Cables leave a robot's base through an upright pipe of 49 mm bore and continue on the turning part above. The pipe's mouth has to be shut against dirt and water mist.

- The turning part has a round recess over the pipe, 80 mm across and about 6 mm deep where its rim is lowest, with a ledge 4 mm wide at its floor. The pipe ends 4 mm below the ledge.
- Two bundles pass through, 13.5 and 16 mm thick. Measured from the middle of the recess, their centres lie at (11, −6) and (−9, 6) mm.
- Above the recess the bundles turn with the recess; below it they twist.
- The plugs are already on the cables when this part goes in, and they are thicker than the bundles.
- Some grease may reach it. It must come out by hand for service.
- Needed: 400 a year.

A soft disc does the whole job without screws. NBR stands grease, and a steel-rule die cuts the disc and both holes from 6 mm sheet in one stroke.

The disc is 80.8 mm across in an 80 mm recess. The 0.4 mm of squeeze all round holds it and makes it turn with the recess, so the bundles do not rub in their holes. It rests on the ledge and ends about level with the lowest part of the rim.

The holes are 13.5 and 16 mm, the sizes of the bundles, and stand where the bundles pass. Both lie within the pipe's mouth, and 8.6 mm of rubber remains between them. Since the plugs cannot pass, each hole is slit to the rim with a knife at fitting, and the disc is opened round the cables.

The model, in build123d:

```python
"""Pipe cap. The z axis is the middle of the recess and points up; heights are from the floor that the robot stands on, which puts the ledge at z = 538."""

import math
from typing import NamedTuple
from build123d import *

FLOOR = Location()
LEAD_IN = 0.5
BACKLASH = 0.025  # of the module, off each gear's teeth
PITCH = {3: 0.5, 4: 0.7, 5: 0.8, 6: 1, 8: 1.25, 10: 1.5, 12: 1.75, 20: 1.5}
CENTRE = ((0, 0),)
PLANES = {"X": Plane.YZ, "Y": Plane.XZ, "Z": Plane.XY}


def sign(up):
    return 1 if up[0] == "+" else -1


def way(up):
    return Vector(*(sign(up) * (axis == up[1]) for axis in "XYZ"))


def level(axis, at):
    return PLANES[axis].offset(-at if axis == "Y" else at)


def spot(up, at, place=(0, 0), turn=0):
    """The location at a place on a level, with its z toward up and its x turned by turn in that level."""
    plane = level(up[1], at)
    origin = plane.from_local_coords(place)
    return Plane(origin, plane.from_local_coords(polar(1, turn, place)) - origin, way(up)).location


def polar(radius, angle, centre=(0, 0)):
    return centre[0] + radius * math.cos(math.radians(angle)), centre[1] + radius * math.sin(math.radians(angle))


def outline(corners):
    """A face from corners (u, v) or (u, v, radius)."""
    points, bends = [Vector(c[0], c[1]) for c in corners], []
    for k, corner in enumerate(corners):
        p, r = points[k], corner[2] if len(corner) > 2 else 0
        a, b = (points[k - 1] - p).normalized(), (points[(k + 1) % len(points)] - p).normalized()
        half = math.radians(a.get_angle(b)) / 2
        bends.append((p + a * (r / math.tan(half)), p + (a + b).normalized() * (r / math.sin(half) - r), p + b * (r / math.tan(half))) if r else (p,))
    edges = []
    for before, bend in zip(bends[-1:] + bends, bends):
        if (bend[0] - before[-1]).length > 1e-6:
            edges.append(Edge.make_line(before[-1], bend[0]))
        if len(bend) == 3:
            edges.append(Edge.make_three_point_arc(*bend))
    face = Face(Wire(edges))
    return face if face.normal_at().Z > 0 else Face(Wire([e.reversed() for e in reversed(edges)]))


class Turned(NamedTuple):
    """A round piece: along its axis a level, a diameter, a level and so on, outside and inside."""
    axis: str
    outer: tuple
    inner: tuple = ()
    edge: float = LEAD_IN

    def line(self, inside=False):
        """(radius, level) along the outside or the bore, with a chamfer on each edge that stands out."""
        sizes, out = (self.inner, -1) if inside else (self.outer, 1)
        if not sizes:
            return [(0, self.outer[0]), (0, self.outer[-1])]
        radii, points = [d / 2 for d in sizes[1::2]], []
        for k, (r, a, b) in enumerate(zip(radii, sizes[::2], sizes[2::2])):
            proud = [self.edge and (not 0 <= n < len(radii) or (r - radii[n]) * out > 2.6 * self.edge) for n in (k - 1, k + 1)]
            points += [(r - out * self.edge, a), (r, a + self.edge)] if proud[0] else [(r, a)]
            points += [(r, b - self.edge), (r - out * self.edge, b)] if proud[1] else [(r, b)]
        return points


def revolved(sizes, mode=Mode.ADD):
    section = spot("+" + sizes.axis, 0) * (Plane.XZ * outline(sizes.line() + sizes.line(inside=True)[::-1]))
    revolve(section, Axis((0, 0, 0), way("+" + sizes.axis)), mode=mode)


class Hole(NamedTuple):
    """A drilled hole. tap: the depth of its thread; sink: the diameter of its countersink; ream: the depth that is reamed to the fit; frame: that of a slanted face."""
    up: str
    top: float
    depth: float
    d: float
    places: tuple = CENTRE
    tap: float = 0
    sink: float = 0
    ream: float = 0
    fit: str = "H7"
    frame: Location = FLOOR
    point: int = 140  # the drill's angle

    @property
    def drill(self):
        return round(self.d - PITCH[self.d] + 0.01, 1) if self.tap else round(self.d - 0.2, 1) if self.ream else self.d

    def cutters(self):
        r, core, wide = self.d / 2, self.drill / 2, self.tap or self.ream
        step = [(core, -wide), (r, -wide)] if wide else []
        mouth = [(r, r - self.sink / 2), (self.sink / 2, 0)] if self.sink else [(r, 0)]
        return [self.frame * cutter for cutter in sunk([(0, -self.depth - core / math.tan(math.radians(self.point / 2))), (core, -self.depth), *step, *mouth, (0, 0)], self)]


def sunk(section, feature):
    cutter = Solid.revolve(Plane.XZ * outline(section), 360, Axis.Z)
    return [spot(feature.up, feature.top, place) * cutter for place in feature.places]


def machined(work):
    for features in work.values():
        for feature in features if isinstance(features, list) else [features]:
            add(feature.cutters(), mode=Mode.SUBTRACT, clean=False)


def toothed(axis, teeth):
    pitch = teeth.module * teeth.count / 2
    base, root, top = pitch * math.cos(math.radians(20)), pitch - 1.25 * teeth.module, pitch + 1.1 * teeth.module
    involute = lambda r: math.degrees(math.tan(math.acos(base / r)) - math.acos(base / r))
    half_gap = lambda r: 90 / teeth.count + math.degrees(BACKLASH / teeth.count) + involute(max(r, base)) - involute(pitch)
    radii = [max(base, root), (max(base, root) + top) / 2, top]
    with BuildSketch(level(axis, teeth.a), mode=Mode.PRIVATE) as gaps:
        with BuildLine():
            for side in (1, -1):
                ThreePointArc(*(polar(r, side * half_gap(r)) for r in radii))
                if root < base:
                    Line(*(polar(r, side * half_gap(r)) for r in (root, base)))
            for r in (root, top):
                ThreePointArc(*(polar(r, side * half_gap(r)) for side in (1, 0, -1)))
        make_face()
    gap = Solid.extrude(gaps.sketch.face(), way("+" + axis) * (teeth.b - teeth.a))
    add([gap.rotate(Axis((0, 0, 0), way("+" + axis)), 360 * (k + 0.5) / teeth.count) for k in range(teeth.count)], mode=Mode.SUBTRACT, clean=False)


J1_SEAL_Z = 525
PIPE_TOP = J1_SEAL_Z + 9
PIPE_CAP_D, PIPE_CAP_Z, PIPE_CAP_FIT = 80, (PIPE_TOP + 4, PIPE_TOP + 10), 0.8
PIPE_CAP_HOLES = [Hole("+Z", PIPE_CAP_Z[1], 7, d, (at,)) for d, at in ((13.5, (11, -6)), (16, (-9, 6)))]
sizes = Turned("Z", (PIPE_CAP_Z[0], PIPE_CAP_D + PIPE_CAP_FIT, PIPE_CAP_Z[1]), edge=0)
work = {"cable holes": PIPE_CAP_HOLES}
teeth = None

with BuildPart() as piece:
    revolved(sizes)
    if teeth:
        toothed(sizes.axis, teeth)
    machined(work or {})

result = piece.part
```
